Everything in a humanoid's head hangs on this piece, which nods on the neck. Datum: the nod axis (x), y to the rear, z up.

- Neck: a servo in a cradle, 49 mm wide, turns the axis with up to 0.66 N m. Its horn is at negative x, in a separate cheek that goes on last, by two 2.9 mm screws at y = -3 and 7, z = 23.5. At positive x a 6 mm bush is the pivot.
- Face: meets a plane at y = -10; screws at x = ±39, z = 92 and x = ±38, z = 118.
- Rear cover: rests at y = -3; screws at x = ±22, z = 129.
- Jaw: a mini servo, case 28 × 13 mm, its axis along x at y = -23, z = 63.
- Three leads rise from the neck; two go on to cameras in front, at x = ±20.
- Two a year, indoors.

The cradle must enter between two cheeks, so one cheek is part of this piece and the other is screwed to a 7 mm bridge over the cradle. The cheeks stand 50 mm apart, and the fixed one has a drilled 6.3 mm eye for the bush.

Above the bridge stands a hollow post, 24 × 21 mm. At 0.66 N m it sees about 1 MPa beside its rear window, so the leads set its size, not strength. They enter by that window and rise inside.

The post ends in a plate 86 × 54 mm and 7 thick, to which face and rear cover are screwed from the same side. Two windows in it pass the camera leads. The jaw servo's seat grows from the front.

It is printed in ABS on its back, so that layers run along the post and not across it.

CAD program (CadQuery, mm):

```python
"""Neck post."""

import cadquery as cq

PLAY = 0.3  # round servo cases and between printed pieces that move
LEAD_IN = 0.6  # at the mouths of pockets
CLEAR = {2.9: 3.4}
PILOT = {2.2: 1.7, 2.9: 2.3}
INSERT_D = 4
STANDARD_FORK = 25
# the mini servo
WIDTH, NOSE, TAIL, BELOW, LUG, EAR = 13, 6.5, 21.5, 19, 2, 6.5
LUG_HOLES, TOP, SCREW, FORK = [(0, 10), (0, -25)], 12, 2.2, 19.5
CHEEK, END_PLAY = 6.5, 0.5
BUSH_D = 6
BUSH_PLAY = 0.3
LEAD_WAY, LEAD_GROOVE = (5, 10.5), 1.2  # passes a three-pin plug; takes the flat lead while the case goes in
YOKE_Z, YOKE_FRONT, YOKE_HALF, POST_W, POST_Y, POST_WALL = (20, 27), -6.5, 12, 24, (-3, 18), 3
HEAD_SEAM = -10
EYE_X = 20
EYE_Z = 87
JAW_AXIS = (-23, 63)
CHASSIS_T, CHASSIS_W, CHASSIS_Z = 7, 86, (82, 136)
CHASSIS_SCREWS, SKULL_SCREW, SKULL_GRIP = [(39, 92), (38, 118)], (22, 129), 3.5

SPLINE_TOP = FORK - END_PLAY
LUG_PLANE = SPLINE_TOP - TOP
JAW_SERVO = cq.Plane(origin=(0, *JAW_AXIS), xDir=(0, 1, 0), normal=(-1, 0, 0))


def both(half):
    return -half, half


def block(xs, ys, zs, plane="XY"):
    return (
        cq.Workplane(plane)
        .workplane(offset=min(zs))
        .moveTo(sum(xs) / 2, sum(ys) / 2)
        .rect(abs(xs[1] - xs[0]), abs(ys[1] - ys[0]))
        .extrude(abs(zs[1] - zs[0]))
    )


def rounds(points, d, z0, z1, plane="XY"):
    """A cylinder from z0 to z1 at each place."""
    return cq.Workplane(plane).workplane(offset=z0).pushPoints(points).circle(d / 2).extrude(z1 - z0)


def mouth(xs, ys, z, plane):
    """Chamfers the mouth, at height z, of a square pocket."""
    x, y = sum(xs) / 2, sum(ys) / 2
    wide, long = xs[1] - xs[0], ys[1] - ys[0]
    return (
        cq.Workplane(plane)
        .workplane(offset=z - LEAD_IN)
        .center(x, y)
        .rect(wide, long)
        .workplane(offset=LEAD_IN)
        .rect(wide + 2 * LEAD_IN, long + 2 * LEAD_IN)
        .loft(combine=True)
    )


def mount_block():
    """The seat of a hobby servo: two posts for its lugs, and a back plate for the pivot."""
    return (
        block(both(WIDTH / 2), (-TAIL - EAR, NOSE + EAR), (-SPLINE_TOP, LUG_PLANE), JAW_SERVO)
        .edges("|X and <Z")
        .fillet(0.3 * WIDTH / 2)
    )


def cut_mount(body, way=22):
    """Room for the servo, the way in for it, pilots, the pivot's insert and the way out for the lead, which runs on so far."""
    w, z = WIDTH / 2 + PLAY, LUG_PLANE
    case = (-TAIL - PLAY, NOSE + PLAY)
    floor, (wide, high) = z - BELOW - PLAY, LEAD_WAY
    return (
        body.cut(block(both(w), case, (floor, z), JAW_SERVO))
        .cut(block(both(w), (-TAIL - EAR - PLAY, NOSE + EAR + PLAY), (z, 2 * FORK), JAW_SERVO))
        .cut(mouth(both(w), case, z, JAW_SERVO))
        .cut(rounds(LUG_HOLES, PILOT[SCREW], z + LUG - 10.5, z + LUG, JAW_SERVO))
        .cut(rounds([(0, 0)], INSERT_D, -SPLINE_TOP, 0, JAW_SERVO))
        .cut(block(both(wide / 2), (-TAIL - EAR - way, -TAIL), (floor, floor + high), JAW_SERVO))
        .cut(block(both(wide / 2), (-TAIL - PLAY - LEAD_GROOVE, -TAIL), (floor, z), JAW_SERVO))
    )


(y0, y1), (z0, z1) = POST_Y, CHASSIS_Z

cheek = (
    cq.Workplane("YZ")
    .workplane(offset=STANDARD_FORK)
    .polyline([(-16, -8), (16, -8), (16, 4), (YOKE_HALF, YOKE_Z[1]), (-YOKE_HALF, YOKE_Z[1]), (-16, 4)])
    .close()
    .extrude(CHEEK)
    .edges("|X and <Z")
    .fillet(7.5)
    .faces(">X")
    .workplane(origin=(0, 0, 0))
    .cskHole(BUSH_D + BUSH_PLAY, BUSH_D + BUSH_PLAY + 2 * 0.4, 90)
)

yoke = (
    cq.Workplane("YZ")
    .polyline([(YOKE_FRONT, YOKE_Z[0]), (YOKE_HALF - 3, YOKE_Z[0]), (YOKE_HALF, YOKE_Z[1]), (YOKE_FRONT, YOKE_Z[1])])
    .close()
    .extrude(STANDARD_FORK, both=True)
)

column = (
    block(both(POST_W / 2), POST_Y, (YOKE_Z[1], z0 + 6))
    .edges("|Z and <Y")
    .fillet(4)
    .edges("|Z and >Y")
    .fillet(6)
)

# the plate that face and skull are screwed to
eyes = (
    cq.Workplane("XZ", origin=(0, HEAD_SEAM + CHASSIS_T + 1, 0))
    .pushPoints([(x, EYE_Z + 16) for x in both(EYE_X)])
    .rect(18, 22)
    .extrude(CHASSIS_T + 2)
    .edges("|Y")
    .fillet(3)
)
chassis = (
    block(both(CHASSIS_W / 2), (HEAD_SEAM, HEAD_SEAM + CHASSIS_T), CHASSIS_Z)
    .edges("|Y")
    .fillet(8)
    .cut(eyes)
)

post = (
    cheek.union(yoke)
    .union(column)
    .union(chassis)
    .union(block(both(POST_W / 2), (y0 - 1, y0 + 4), (z0, z0 + 6)))
    .union(mount_block())
    .union(block((-LUG_PLANE, POST_W / 2), (JAW_AXIS[0] + 5, y0 + 2), (JAW_AXIS[1] + 2, JAW_AXIS[1] + TAIL + EAR)))
)
post = cut_mount(post)

# cable way
post = post.cut(
    block(both(POST_W / 2 - POST_WALL), (y0 + POST_WALL + 1, y1 - POST_WALL), (YOKE_Z[1] + 3, z0 + 7))
).cut(
    block(both(POST_W / 2 - POST_WALL - 1), (y1 - POST_WALL - 1, y1), (YOKE_Z[1] + 3, YOKE_Z[1] + 20))
)

cheek_screws = [(y, sum(YOKE_Z) / 2) for y in (YOKE_FRONT + 3.5, YOKE_HALF - 5)]
face_screws = [(side * x, z) for x, z in CHASSIS_SCREWS for side in (1, -1)]
skull_screws = [(x, SKULL_SCREW[1]) for x in both(SKULL_SCREW[0])]
back = -HEAD_SEAM - CHASSIS_T  # of the plate, along the normal of XZ

post = (
    post.cut(rounds(cheek_screws, PILOT[2.9], -STANDARD_FORK - CHEEK, -STANDARD_FORK - CHEEK + 14, "YZ"))
    .cut(rounds(face_screws, CLEAR[2.9], back - 0.5, back + CHASSIS_T + 0.5, "XZ"))
    .cut(rounds(skull_screws, PILOT[2.9], back - SKULL_GRIP, back - SKULL_GRIP + 10.5, "XZ"))
)

result = post
```
